Wheel for the inside of a robot's rubber track, which it supports between the main wheels.

- It turns on a fixed 15 mm axle between two plates that are 77 mm apart.
- Two sealed 6002 bearings, 15 × 32 × 9 mm, sit 4 to 13 mm and 64 to 73 mm from the inner plate. A shoulder and a spacer on the axle locate them from outside.
- The belt is 75 mm wide. The tips of its teeth run 49 mm from the axle's centre.
- Belt speed is 0.59 m/s.
- When the robot balances on an edge, one wheel carries 900 N.
- Water, grit and mud get in, and nobody lubricates anything here.
- The robot is near its mass limit, so every wheel should be light.
- 300 a year.

Turned acetal suits the wet and the grit: it doesn't corrode, and it has no coating for the belt to wear through. At 300 a year, turning from bar also avoids a mould for such a thick part.

The diameter of 98 mm follows from the belt. A width of 69 mm reaches from one bearing's outer face to the other's, and leaves 4 mm to each plate.

Each end has a 9 mm deep seat, 0.08 mm under the bearing's 32 mm, because plastic needs more grip than metal. Between the seats the bore narrows to 28 mm and gives both outer rings a shoulder. Under 900 N each bearing takes 450 N.

Six 18 mm holes run right through on a 65 mm circle. That circle leaves 7.5 mm of wall both to the bearing seats and to the running face. The holes save about 0.15 kg a wheel. The rim's edges have 1 mm chamfers.

The model, in FreeCAD:

```python
"""Road wheel. It turns about z; its inner end is z = 0, 4 mm from the inner plate."""

import math

import FreeCAD as App
import Part
from FreeCAD import Vector

BEARINGS = {6002: (15, 32, 9)}
LEAD_IN = 0.5
PLASTIC_PRESS = 0.08
ROAD_D = 98
ROLLER_W = 69
ROAD_HOLES = (18, 65, 6)  # lighten a road wheel: diameter, circle, count


def profile(*corners):
    """Half a section about z from corners (diameter, z); a third number chamfers that corner."""
    points = []
    for before, corner, after in zip(corners[-1:] + corners, corners, corners[1:] + corners):
        here = Vector(corner[0] / 2, 0, corner[1])
        if len(corner) == 2:
            points.append(here)
        else:
            points += [here + (Vector(c[0] / 2, 0, c[1]) - here).normalize() * corner[2] for c in (before, after)]
    return Part.Face(Part.makePolygon(points + points[:1]))


def circle_of(pcd, count, z=0):
    angles = [2 * math.pi * k / count for k in range(count)]
    return [Vector(pcd / 2 * math.cos(a), pcd / 2 * math.sin(a), z) for a in angles]


def bore(shape, places, d, depth):
    return shape.cut([Part.makeCylinder(d / 2, depth, p, Vector(0, 0, -1)) for p in places])


def bearing_seats(width):
    """The corners of a roller's bore, from z = width back to z = 0. The axle's shoulder and spacer keep a 6002 in each end."""
    d, deep = BEARINGS[6002][1] - PLASTIC_PRESS, BEARINGS[6002][2]
    return (d, width, LEAD_IN), (d, width - deep), (d - 4, width - deep), (d - 4, deep), (d, deep), (d, 0, LEAD_IN)


def make_roller(d, width):
    section = profile((d, 0, 1), (d, width, 1), *bearing_seats(width))
    return section.revolve(Vector(0, 0, 0), Vector(0, 0, 1), 360)


(d, pcd, count), roller = ROAD_HOLES, make_roller(ROAD_D, ROLLER_W)
wheel = bore(roller, circle_of(pcd, count, ROLLER_W), d, ROLLER_W)

result = wheel
Part.show(result)
```
